Body of a square single-lever basin mixer, 2,000 a year, chromed to match the lever.

Origin: centre of the foot. The lever above has a skirt 38 × 40 mm in plan, and a paddle that reaches 80 mm forward, 24 mm above the body's top. The foot sits in a plate with a 30 mm bore, through which come two hoses (M10 × 1, O-ring on the tail) and an M8 stud that holds the body down. An O-ring in the plate, 33 × 1.5 mm, seals against the foot.

The bought cartridge is 25 mm across and sits 30 mm below the body's top. In its seat it needs two 4 mm ports, 4.5 mm to either side and 3.8 back, and two holes for 3 mm pegs, 7 to either side and 6 forward. Its side outlets are 11 to 16 mm above the seat, its O-ring at 18.5. An M28 × 1 nut enters 5 mm.

The outlet takes an M24 × 1 aerator, 100 to 115 mm forward and at least 70 mm up. Test pressure is 16 bar; 200 N may hang on the spout at its outlet.

Water has to go round the cartridge and along a closed spout, which drills can't do from outside. So the body is a gravity die casting in brass CC754S with sand cores, machined, polished and chromed.

The column is 38 × 40 and 114 high. A cored gallery, 30 mm across, surrounds the cartridge's outlets and leaves 4 mm at the flanks: 1.6 × 30 / (2 × 4) = 6 MPa at 16 bar. A 16 × 5 channel leads to the outlet, 108 mm forward and 97 up.

The spout is 17 mm thick. 200 N at the outlet, 88 mm from the column, gives about 11 MPa at the root.

The foot is hollow up to 48 mm, which saves brass and hides the hose ends. Above it a solid block takes the hose and stud threads; 3 mm remain between the hose threads. Plain 10.2 mm bores at their mouths seal the O-rings. A relief behind the aerator's thread lets the tap run out.

The model, in build123d:

```python
"""Mixer body."""

from math import radians, tan
from build123d import *

COLUMN_W, COLUMN_D, COLUMN_H, CROWN, EDGE_R = 38, 40, 114, 2.5, 2
SPOUT_REACH, SPOUT_Z, SPOUT_T, SPOUT_RISE, NOSE, NOSE_R, AERATOR_Y = 128, 91, 17, 4, 4, 5, -88
SPOUT_CROWN = 0.8  # on its top and underside, as draft for the die
SPOUT = Pos(0, -COLUMN_D / 2, SPOUT_Z) * Rot(-SPOUT_RISE, 0, 0)  # the root of the spout's underside
AERATOR_D, AERATOR_THREAD, AERATOR_SEAT, RELIEF_D, OUTLET_D = 24, 4, 7.5, 24.5, 18  # M24 x 1 aerator; the tap's lead runs out in a relief behind the thread
BORE_D, SEAT_Z, NUT_D, NUT_THREAD, FINE = 25.2, 84, 28, 7.5, 1  # 25 mm side-outlet cartridge under an M28 x 1 nut
GALLERY_D, GALLERY_Z, CHANNEL_W, CHANNEL_H, CHANNEL_Z = 30, (91, 101), 16, 5, (5, 9)  # cored waterway
SKIRT_D, SPOT_D, BLOCK_Z, CORE_R = 31, 28.4, 48, 1.5  # hollow foot
PORTS = ((-4.5, 3.8), (4.5, 3.8))
PORT_D = 4
PORT_DEEP = 8
PEGS = ((-7, -6), (7, -6))
PEG_HOLE = 3.3
PEG_DEEP = 3
HOSES = ((-6.5, 3.8), (6.5, 3.8))
HOSE_D = 10
STUD_Y = -9.5
STUD_D = 8
TAPPINGS = ((HOSES, HOSE_D, FINE, 9, 17, 30), ([(0, STUD_Y)], STUD_D, 1.25, 6.8, 13, 15))  # places, thread, pitch, drill, depth tapped and drilled
GLAND_D = 10.2
GLAND_DEEP = 3.5
GLAND_MOUTH = 11
LEAD_IN, LEAD_ANGLE = 0.5, 30  # for the cartridge's O-ring
UP, DOWN = (Align.CENTER, Align.CENTER, Align.MIN), (Align.CENTER, Align.CENTER, Align.MAX)


def rod(d, z0, z1, points=((0, 0),), mode=Mode.ADD):
    with Locations(*[(x, y, z0) for x, y in points]):
        Cylinder(d / 2, z1 - z0, align=UP, mode=mode)


def facing(point, way):
    return Plane(point, z_dir=way).location


def holes(points, way, d, deep):
    """Holes in a face that looks along way."""
    with Locations(*[facing(p, way) for p in points]):
        Cylinder(d / 2, deep, align=DOWN, mode=Mode.SUBTRACT)


def turned(*profile):
    with BuildPart() as part:
        with BuildSketch(Plane.XZ):
            Polygon(*profile, align=None)
        revolve(axis=Axis.Z)
    return part.part


def crowned(reach=COLUMN_D / 2, grow=0.0):
    """The plan of column and spout: flat flanks, a crowned back, and a crowned front at y = -reach."""
    x, front, back = COLUMN_W / 2 + grow, -reach - grow, COLUMN_D / 2 + grow
    nose, corner = (NOSE, NOSE_R) if reach > COLUMN_D else (CROWN, EDGE_R)
    with BuildSketch() as plan:
        with BuildLine():
            ThreePointArc((-x, front + nose), (0, front), (x, front + nose))
            ThreePointArc((-x, back - CROWN), (0, back), (x, back - CROWN))
            for s in (-x, x):
                Line((s, front + nose), (s, back - CROWN))
        make_face()
        for end, r in ((0, corner), (-1, EDGE_R)):
            fillet(plan.vertices().group_by(Axis.Y)[end], max(r + grow, 1))
    return plan.sketch


def core(d, z0, z1):
    with BuildPart() as part:
        rod(d, z0, z1)
        fillet(part.edges().filter_by(GeomType.CIRCLE), CORE_R)
    return part.part


def waterway():
    """The cored gallery round the cartridge, and the channel from it to the outlet."""
    low, high = CHANNEL_Z
    floor = [(COLUMN_D / 2, low), (0, low), (AERATOR_Y / 2, high), (AERATOR_Y, high)]
    with BuildPart() as part:
        with BuildSketch(SPOUT * Plane.YZ.location):
            Polygon(*floor[::-1], *[(y, z + CHANNEL_H) for y, z in floor], align=None)
        extrude(amount=CHANNEL_W / 2, both=True)
        fillet([e for e in part.edges() if e.bounding_box().size.Y > CHANNEL_H], CORE_R)
        add(core(GALLERY_D, *GALLERY_Z))
        with Locations(SPOUT * Pos(0, AERATOR_Y)):
            add(core(OUTLET_D, -CHANNEL_H, high + CHANNEL_H + 0.2))
    return part.part


def spout():
    with BuildPart() as part:
        with BuildSketch(SPOUT * Plane.XZ.offset(-COLUMN_D / 2).location):
            with BuildLine():
                for z, crown in ((0, SPOUT_CROWN), (SPOUT_T, -SPOUT_CROWN)):
                    ThreePointArc((-COLUMN_W, z + 4 * crown), (0, z), (COLUMN_W, z + 4 * crown))
                for x in (-COLUMN_W, COLUMN_W):
                    Line((x, 4 * SPOUT_CROWN), (x, SPOUT_T - 4 * SPOUT_CROWN))
            make_face()
        extrude(amount=SPOUT_REACH + 5)
        extrude(crowned(SPOUT_REACH), 2 * COLUMN_H, dir=(0, 0, 1), mode=Mode.INTERSECT)
    return part.part


with BuildPart() as part:
    extrude(crowned(), COLUMN_H, dir=(0, 0, 1))
    add(spout())
    add(waterway(), mode=Mode.SUBTRACT)
    for d, deep in ((BORE_D, COLUMN_H - SEAT_Z), (NUT_D - FINE, NUT_THREAD + 1.5 * FINE), (NUT_D, NUT_THREAD)):
        holes([(0, 0, COLUMN_H)], (0, 0, 1), d, deep)
    with Locations((0, 0, COLUMN_H - NUT_THREAD - 1.5 * FINE)):
        Cone(BORE_D / 2, BORE_D / 2 + LEAD_IN, LEAD_IN / tan(radians(LEAD_ANGLE)), align=DOWN, mode=Mode.SUBTRACT)
    with Locations(SPOUT):
        rod(AERATOR_D, -1, AERATOR_THREAD, [(0, AERATOR_Y)], Mode.SUBTRACT)
        rod(RELIEF_D, AERATOR_THREAD, AERATOR_SEAT, [(0, AERATOR_Y)], Mode.SUBTRACT)
    add(core(SKIRT_D, -2 * CORE_R, BLOCK_Z - 1), mode=Mode.SUBTRACT)
    rod(SPOT_D, 0, BLOCK_Z, mode=Mode.SUBTRACT)
    for points, d, _, drill, tapped, drilled in TAPPINGS:
        with Locations(*[(x, y, BLOCK_Z) for x, y in points]):
            add(turned((0, 0), (d / 2, 0), (d / 2, tapped), (drill / 2, tapped), (drill / 2, drilled), (0, drilled + 0.3 * drill)), mode=Mode.SUBTRACT)
    rod(GLAND_D, BLOCK_Z, BLOCK_Z + GLAND_DEEP, HOSES, Mode.SUBTRACT)
    with Locations(*[(x, y, BLOCK_Z) for x, y in HOSES]):
        Cone(GLAND_MOUTH / 2, 0, GLAND_MOUTH / 2, align=UP, mode=Mode.SUBTRACT)
    rod(PORT_D, SEAT_Z - PORT_DEEP, SEAT_Z, PORTS, Mode.SUBTRACT)
    rod(PEG_HOLE, SEAT_Z - PEG_DEEP, SEAT_Z, PEGS, Mode.SUBTRACT)

result = part.part
```
